Between a plastic gear motor and the wheel of a classroom robot sits a coupling, 16,000 a year, that passes 0.04 N m steadily and 0.17 N m when the motor stalls. Its motor end is z 0, 1 mm outside the chassis wall; the shaft, 5.4 mm round with two flats 3.7 apart, ends at z 6.5, and the wheel has a hexagon socket that narrows from 7.16 across flats at z 8.25 to 7.01 at its floor, z 14.25. A 2.3 mm screw runs through along the axis into the shaft's end and draws wheel and coupling tight, and the workshop must be able to pull everything apart again by hand.

The flats are the tight spot. At stall the couple on them is about 0.17 / 0.0026 = 65 N, spread over half of each flat, 12.8 mm², or some 5 MPa on average. Acetal bears that, slides off the shaft again and moulds cheaply, so I mould it.

A round collar, 9 mm across and 8 long, surrounds the shaft with at least 1.5 of wall. Its flatted bore is 6.5 deep with 0.2 of play, so its bottom meets the shaft's end and keeps the coupling 1 mm off the chassis wall.

From z 8 to 14.25 follows a 7 mm hexagon with a tapered tip that finds the socket. It seats on the socket's floor, while the collar stays 0.25 short of the socket's mouth, so the wheel seats on one face only. The screw passes through a hole of 2.6 to 2.8. Slight draft on collar, hexagon and bores lets the part leave a two-part mould.

The model, in build123d:

```python
"""Wheel coupling. Sleeve from the TT motor's flatted shaft to the hub's hexagon."""

from build123d import *

T = 1.5
WIDTH = 162
WHEEL_W = 30.5
WHEEL_X = (WIDTH - WHEEL_W) / 2
SOCKET_FLOOR = 4.5
DRIVE_AF = 7
COUPLING_D, COUPLING_COLLAR, COUPLING_GAP = 9, 8, 1
SHAFT_D, SHAFT_FLAT, SHAFT_OUT = 5.4, 3.7, 9
CHASSIS_W = 92
COUPLING_X = CHASSIS_W / 2 + COUPLING_GAP
COUPLING_L = WHEEL_X - SOCKET_FLOOR - COUPLING_X
COUPLING_BORE_L = SHAFT_OUT - T - COUPLING_GAP
UP = (Align.CENTER, Align.CENTER, Align.MIN)


def outline(points, radius=0):
    """A polygon; a third number on a point is that corner's own radius."""
    with BuildSketch() as shape:
        Polygon(*[p[:2] for p in points], align=None)
        for p in points:
            if r := p[2] if len(p) > 2 else radius:
                fillet(shape.vertices().sort_by_distance(p[:2])[0], r)
    face = shape.face()
    return face if face.normal_at().Z > 0 else -face


def turned(*points):
    """A section (radius, height) to revolve about z."""
    return Plane.XZ * outline(points)


def double_d(play=0):
    """The section of a TT motor's shaft."""
    with BuildSketch() as section:
        Circle((SHAFT_D + play) / 2)
        Rectangle(SHAFT_FLAT + play, 2 * SHAFT_D, mode=Mode.INTERSECT)
    return section.sketch


with BuildPart() as coupling:
    Cone(COUPLING_D / 2 - 0.15, COUPLING_D / 2, COUPLING_COLLAR, align=UP)
    with BuildSketch(Plane.XY.offset(COUPLING_COLLAR)):
        RegularPolygon(DRIVE_AF / 2, 6, major_radius=False)
    extrude(amount=COUPLING_L - COUPLING_COLLAR, taper=0.7)
    revolve(turned((3.2, COUPLING_L), (5, COUPLING_L - 1.8), (5, COUPLING_L)), mode=Mode.SUBTRACT)  # lead-in
    extrude(double_d(0.2), amount=COUPLING_BORE_L, taper=0.6, mode=Mode.SUBTRACT)
    Cone(1.25, 1.4, COUPLING_L, align=UP, mode=Mode.SUBTRACT)

result = coupling.part
```
